An inflatable pocket in a heart replica's sleeve needs an airtight outer skin, lying against coated fabric that carries the pressure. The fabric is an oval cone that ends at z = -69: inside half axes 46.5 x 34.5 mm at the rim (z = 0), 41 x 31.5 at z = -36 and, carried on, 26.5 x 23 at z = -72. This skin covers the quarter between the x and y axes, where arms 9 mm wide lie centred on both axes. An inner skin is joined to it all round, and a 2.9 mm air stem passes through at (24.7, 20.5, -52), square to the fabric, with a 9 mm flange inside. The fabric's coat, the inner skin and the stem with its flange are of polyether TPU. Air pulses once a second from -10 to 90 kPa, limited to 100 kPa. Thirty are wanted a year.

The fabric takes the load, so this skin only has to seal and to bond. Polyether TPU film of 0.3 mm is enough, and it heat-seals to the fabric's coat, to the inner skin and to the port's flange.

The fabric curves both ways, and flat film would wrinkle in the seal. The skin is therefore vacuum-formed to the oval cone and then trimmed. Its side edges stop 5.1 mm from the axes, 0.6 mm clear of each arm. It runs from z = -67 to z = -3, which makes it 64 mm tall and leaves fabric free at the rim and foot. With the cone it narrows from about 53 mm at the top to 32 mm at the bottom.

The only opening is the 3 mm hole for the stem; the flange covers its edge.

The part in build123d (millimetres):

```python
"""Pocket back right."""

import functools
import math
from build123d import *

SLEEVE_ROWS = [(0, 46.5, 34.5), (-36, 41, 31.5), (-72, 26.5, 23)]  # inside of the fabric
FABRIC = 0.3
FILM = 0.3
LAYER = 0.37
ARM_WIDTH = 9
POCKET_TOP, POCKET_BOTTOM, POCKET_MARGIN = -3, -67, ARM_WIDTH / 2 + 0.6
PORT_LEVEL, PORT_D = -52, 3


def sleeve_axes(z, inset=0):
    """Half width and half height of the sleeve at z: a parabola through its three rows."""
    shares = [math.prod((z - o[0]) / (r[0] - o[0]) for o in SLEEVE_ROWS if o is not r) for r in SLEEVE_ROWS]
    return tuple(sum(s * r[k] for s, r in zip(shares, SLEEVE_ROWS)) - inset for k in (1, 2))


def sleeve_point(share, z, inset):
    """A point of the first quarter, share of the way from one edge of its pocket to the other."""
    a, b = sleeve_axes(z)
    first, last = math.asin(POCKET_MARGIN / b), math.acos(POCKET_MARGIN / a)
    turn = first + share * (last - first)
    return Vector((a - inset) * math.cos(turn), (b - inset) * math.sin(turn), z)


def back_point(share, z):
    return sleeve_point(share, z, LAYER)


def steps(first, last, count):
    return [first + (last - first) * k / count for k in range(count + 1)]


def skin(rows, front, within):
    """A smooth face within that distance of rows of points, which looks toward front."""
    face = Face.make_surface_from_array_of_points(rows, tol=within, min_deg=3, max_deg=3)
    return face if face.normal_at(0.5, 0.5).dot(Vector(front)) > 0 else -face


def back_rows(beyond=1, count=12):
    """Points of a skin, to some way beyond its edges."""
    return [[back_point(share, z) for share in steps(-0.04 * beyond, 1 + 0.04 * beyond, count)] for z in steps(POCKET_BOTTOM - beyond, POCKET_TOP + beyond, count)]


def port_frame():
    """On the fabric's outside, in the first quarter, with z pointing out."""
    at = sleeve_point(0.5, PORT_LEVEL, 0)
    across = sleeve_point(0.51, PORT_LEVEL, 0) - sleeve_point(0.49, PORT_LEVEL, 0)
    way = across.cross(sleeve_point(0.5, PORT_LEVEL + 0.5, 0) - at).normalized()
    return Plane(at + way * FABRIC, x_dir=across, z_dir=way)


def pocket_skin(rows, within, film):
    """Film over the first quarter, trimmed beside the two arms, so that it tapers toward the apex."""
    with BuildPart() as sheet:
        thicken(skin(rows, (1, 1, 0), within), amount=film)
        with Locations((POCKET_MARGIN, POCKET_MARGIN, POCKET_BOTTOM)):
            Box(*SLEEVE_ROWS[0][1:], POCKET_TOP - POCKET_BOTTOM, align=Align.MIN, mode=Mode.INTERSECT)
    return sheet.part


@functools.cache
def make_pocket_back_right():
    with BuildPart() as back:
        add(pocket_skin(back_rows(), 0.01, FILM))
        with Locations(port_frame()):
            Cylinder(PORT_D / 2, 4, mode=Mode.SUBTRACT)
    return back.part


result = make_pocket_back_right()
```
